A floor robot looks down for stair edges with an infrared emitter and a receiver side by side. Each needs its own window to keep dust out of the sensor; this is that window.

Datum: the middle of the 1 mm black wall between the two, at the level of the chassis deck.

- It drops from above into a sleeve: one half of a 21.4 × 6.6 mm slot with round ends, starting 0.5 mm from the datum and narrowing downward by 0.6° a side.
- The robot's sloping skin is 15.6 mm below the deck at its nearest. Nothing may stand out of it.
- The circuit board lies 1.5 mm above the deck and is screwed down. It has a 2.1 mm hole 11.8 mm from the datum.
- The infrared part looks down 5 mm from the datum and needs a clear beam 3 mm wide.
- Emitter and receiver sides use the same part: 300,000 a year.

The window must pass infrared and survive knocks from below, so it is clear polycarbonate, injection moulded in a polished tool.

It is a deep cup. Its floor is 1.2 mm thick and lies 15.2 mm below the deck, just inside the skin, where it is shielded from scraping. The hollow above it is 7.6 × 4.2 mm at the top, so the beam crosses one thin, even wall instead of 15 mm of solid plastic. The outside tapers 0.6° like the sleeve and keeps an even gap of 0.1 mm a side: the cup is cut from a 21.2 × 6.4 mm outline at the deck, and its whole inner side, flange included, lies 0.6 mm from the datum. Usual moulding tolerances of ±0.05 mm on cup and slot can take 0.05 mm a side, which leaves 0.05 mm. With a gap of only 0.04 mm, the taper would hold the cup 0.01 / tan 0.6° ≈ 1 mm too high, and the flange would miss the deck.

A flange 1.5 mm thick rests on the deck and fills the space under the board. The board's own screw then clamps the window, which needs no fastener. A 2 mm peg enters the board's hole and lines the two up.

The inner side is flat and stops 0.1 mm from the black wall. Turned half round, the same part serves the other side.

CAD program (CadQuery, mm):

```python
"""Cliff window. Emitter and receiver each have a window of their own, with the chassis' black divider between them.

z = 0 is the floor that the robot stands on; the brief's datum is at x = y = 0, z = DECK.
"""

import cadquery as cq

DECK = 34.2
CLIFF_L, CLIFF_W, CLIFF_Z, CLIFF_DIVIDER, CLIFF_EYE = 21, 6.2, 19, 1, 5
CLIFF_SEAT = DECK + 1.5
CLIFF_PEG = 11.8
DRAFT = 0.6


def downward(z):
    """A workplane at height z that extrudes toward the floor."""
    return cq.Workplane(cq.Plane(origin=(0, 0, z), xDir=(1, 0, 0), normal=(0, 0, -1)))


def cliff_half(plane, length, width, gap=0.0):
    """An oblong to one side of the divider."""
    x0 = CLIFF_DIVIDER / 2 + gap
    x1 = (length - width) / 2
    return (
        plane.moveTo(x0, -width / 2)
        .lineTo(x1, -width / 2)
        .threePointArc((length / 2, 0), (x1, width / 2))
        .lineTo(x0, width / 2)
        .close()
    )


# 0.1 of gap a side, so that the tapered sleeve can't hold the flange off the deck
sleeve = cliff_half(downward(DECK), CLIFF_L + 0.2, CLIFF_W + 0.2, 0.1).extrude(DECK - CLIFF_Z, taper=DRAFT)

flange = cliff_half(cq.Workplane("XY", origin=(0, 0, DECK)), 27.5, CLIFF_W + 0.8, 0.1).extrude(CLIFF_SEAT - DECK)

pocket = (
    downward(CLIFF_SEAT)
    .center(CLIFF_EYE + 0.5, 0)
    .slot2D(7.6, 4.2)
    .extrude(CLIFF_SEAT - (CLIFF_Z + 1.2), taper=DRAFT)
)

peg = cq.Workplane("XY", origin=(CLIFF_PEG, 0, CLIFF_SEAT)).circle(2 / 2).extrude(2.5)

window = sleeve.union(flange).cut(pocket).union(peg)

result = window
```
